- Carries the hand wheel that moves a grinding machine's table, and drives the first gear behind it.
- Datum: the bed's front face, distances outward along the shaft. Nothing may touch the bed.
- Two flanged bronze bushes, bore 20.04 mm, 25 mm long. Their flanges face away from each other, at 77 and 138 mm, and must locate the shaft endways.
- Driven gear: 80 teeth, module 1.5, 12 mm wide, axis 75 mm away, ratio 4:1. It lies at 32 to 44 mm and slides to 16 to 28 mm when power traverse starts, always staying in mesh.
- Hand wheel hub: bore 16 mm, 50 mm long, keyway for a 5 x 5 x 28 key. A cap with an M8 stud, reaching 13 mm below the hub's front face, presses it home.
- Torque: 500 N of table friction at 20 mm a turn makes 1.6 N m; allow ten times that at the end of travel.
- Greased, hand speed. 120 a year.

A 4:1 ratio to 80 teeth needs 20 teeth here. Their root diameter is 26.25 mm, so a separate pinion on a 20 mm shaft would have a wall of only 3 mm. The teeth are therefore cut on the shaft itself, which is turned from C45 bar.

The toothed length runs from 14 to 46 mm. That covers both places of the sliding gear with 2 mm to spare at each end.

Behind the inner bush the shaft is 25 mm thick, and this shoulder bears on the flange at 77 mm. The 20 mm journal ends at 138.2 mm, where the wheel's hub seats. The hub then faces the outer flange, with 0.2 mm of end play.

The 16 mm end stops 1 mm short of the hub's front, so the cap clamps the hub and not the shaft. At 16 N m the 13 mm left beside the keyway sees 16 x 16 000 / (π x 13³) = 37 MPa.

The model, in FreeCAD:

```python
"""Traverse shaft."""

import math
import FreeCAD as App
import Part
from FreeCAD import Vector

PITCH = 1.25
CORE = 6.8
KEY = (5, 3)  # width, depth in the shaft
MODULE = 1.5
BACKLASH = 0.06
BUSH_D = 20
BUSH_FLANGE = 3
HAND_TEETH = 20
CARRIER_Z = (80, 135)
HUB_Z = CARRIER_Z[1] + BUSH_FLANGE + 0.2
HUB_L = 50
HUB_BORE = 16
HUB_KEY = (28, 158)
HAND_FACE = (14, 46)


def polar(r, angle, z):
    return Vector(r * math.cos(math.radians(angle)), r * math.sin(math.radians(angle)), z)


def turned(profile):
    """A closed profile of (diameter, z), revolved about z."""
    points = [Vector(d / 2, 0, z) for d, z in profile]
    face = Part.Face(Part.makePolygon(points + points[:1]))
    return face.revolve(Vector(0, 0, 0), Vector(0, 0, 1), 360)


def tapped(d, depth, z):
    deep = depth + 3 * PITCH
    return turned([(0, z), (d, z), (d, z - depth), (CORE, z - depth), (CORE, z - deep), (0, z - deep - 0.3 * CORE)])


def gear(teeth, ends):
    """20 degree involute teeth, the first on +x."""
    pitch_r = MODULE * teeth / 2
    base, root, tip = pitch_r * math.cos(math.radians(20)), pitch_r - 1.25 * MODULE, pitch_r + MODULE

    def unwound(r):
        return math.tan(math.acos(base / r)) - math.acos(base / r)

    def half(r):
        return math.degrees((math.pi * MODULE / 2 - BACKLASH) / (2 * pitch_r) + unwound(pitch_r) - unwound(max(r, base)))

    def flank(k, side):
        return [polar(r, 360 * (k % teeth) / teeth + side * half(r), ends[0]) for r in (root, base, pitch_r, tip)]

    edges = []
    for k in range(teeth):
        rise, fall = flank(k, -1), flank(k, 1)
        edges += [
            Part.makeLine(rise[0], rise[1]),
            Part.Arc(rise[1], rise[2], rise[3]).toShape(),
            Part.makeLine(rise[3], fall[3]),
            Part.Arc(fall[3], fall[2], fall[1]).toShape(),
            Part.makeLine(fall[1], fall[0]),
            Part.Arc(fall[0], polar(root, 360 * (k + 0.5) / teeth, ends[0]), flank(k + 1, -1)[0]).toShape(),
        ]
    return Part.Face(Part.Wire(edges)).extrude(Vector(0, 0, ends[1] - ends[0]))


def keyseat(d, long, z):
    wide, deep = KEY
    r, y = wide / 2, d / 2 - deep
    low, high = z - long / 2 + r, z + long / 2 - r
    wire = Part.Wire([
        Part.makeLine(Vector(r, y, low), Vector(r, y, high)),
        Part.Arc(Vector(r, y, high), Vector(0, y, high + r), Vector(-r, y, high)).toShape(),
        Part.makeLine(Vector(-r, y, high), Vector(-r, y, low)),
        Part.Arc(Vector(-r, y, low), Vector(0, y, low - r), Vector(r, y, low)).toShape(),
    ])
    return Part.Face(wire).extrude(Vector(0, d - y, 0))


end = HUB_Z + HUB_L - 1
edge = 0.5
shoulder = CARRIER_Z[0] - BUSH_FLANGE

shaft = turned([
    (0, HAND_FACE[0]), (25, HAND_FACE[0]), (25, shoulder),
    (BUSH_D, shoulder), (BUSH_D, HUB_Z),
    (HUB_BORE, HUB_Z), (HUB_BORE, end - edge), (HUB_BORE - 2 * edge, end), (0, end),
])
part = shaft.fuse(gear(HAND_TEETH, HAND_FACE)).removeSplitter()
part = part.cut(keyseat(HUB_BORE, *HUB_KEY))
part = part.cut(tapped(8, 14, end))

result = part.removeSplitter()
Part.show(result)
```
